The tail of a wooden fountain pen is closed by a bright, removable end piece. Take its seating face as zero, with plus toward the tail.

- It screws by hand into an M8 x 0.5 hole, 5.5 mm deep, whose 8.9 mm face has a mouth countersunk to 8.2 mm. Expect 0.5 Nm.
- While the owner writes, the pen's cap is screwed on over it. The cap is 9.2 mm inside up to 24 mm, and must not touch.
- Some ink converters have a knob 6 mm across that reaches 10 mm past the seating face; leave room for it.
- It meets sweat, and ink if a converter leaks.
- Quantity: 200 a year.

The cap leaves 9.2 mm, so the body starts at 8.9 mm, flush with its seat, and tapers to 8 mm over 15 mm. The tip is rounded 1.2 mm.

For the knob, a 6.5 mm hole is drilled 16.5 mm deep from the stub's end. It reaches 13 mm past the face and ends in the drill's point, with 0.8 mm of metal left at the tip.

The stub is 3.5 mm long and stays clear of the hole's bottom. A 7.3 mm relief, 1.1 mm wide, lets the thread finish and the face seat. This is the weakest place, with a 0.4 mm wall: 0.5 Nm clamps with about 0.5/(0.2 x 0.008) = 310 N, and on 8.7 mm² that is 36 MPa. Brass carries it easily, though a sideways knock could bend it.

C360 brass is turned in two set-ups, polished and chromed.

The model, in FreeCAD:

```python
"""End cap."""

from math import radians, tan

import FreeCAD as App
import Part
from FreeCAD import Vector

DRILL_POINT = 140
LAND_D = 8.9
END_L, END_TIP_D, END_R = 15, 8, 1.2
END_HOLE_D, END_HOLE_L = 6.5, 16.5  # hollow for a converter's knob
STUB_D = 8
STUB_L = 3.5
RELIEF_D = 7.3
RELIEF_W = 1.1


def point_length(d):
    return d / 2 / tan(radians(DRILL_POINT / 2))


def stub():
    """Half outline of the threaded stub below z = 0, from its end to the shoulder."""
    r, relief = STUB_D / 2, RELIEF_D / 2
    return [(relief, -STUB_L), (r, r - relief - STUB_L), (r, -RELIEF_W), (relief, -RELIEF_W), (relief, 0)]


floor = END_HOLE_L - STUB_L
outline = [
    *stub(), (LAND_D / 2, 0), (END_TIP_D / 2, END_L), (0, END_L),
    (0, floor + point_length(END_HOLE_D)), (END_HOLE_D / 2, floor), (END_HOLE_D / 2, -STUB_L),
]
points = [Vector(x, 0, z) for x, z in outline]
profile = Part.Face(Part.makePolygon(points + points[:1]))
cap = profile.revolve(Vector(0, 0, 0), Vector(0, 0, 1), 360)

top = max(cap.Faces, key=lambda face: face.CenterOfMass.z)
cap = cap.makeFillet(END_R, top.Edges)

result = cap
Part.show(result)
```
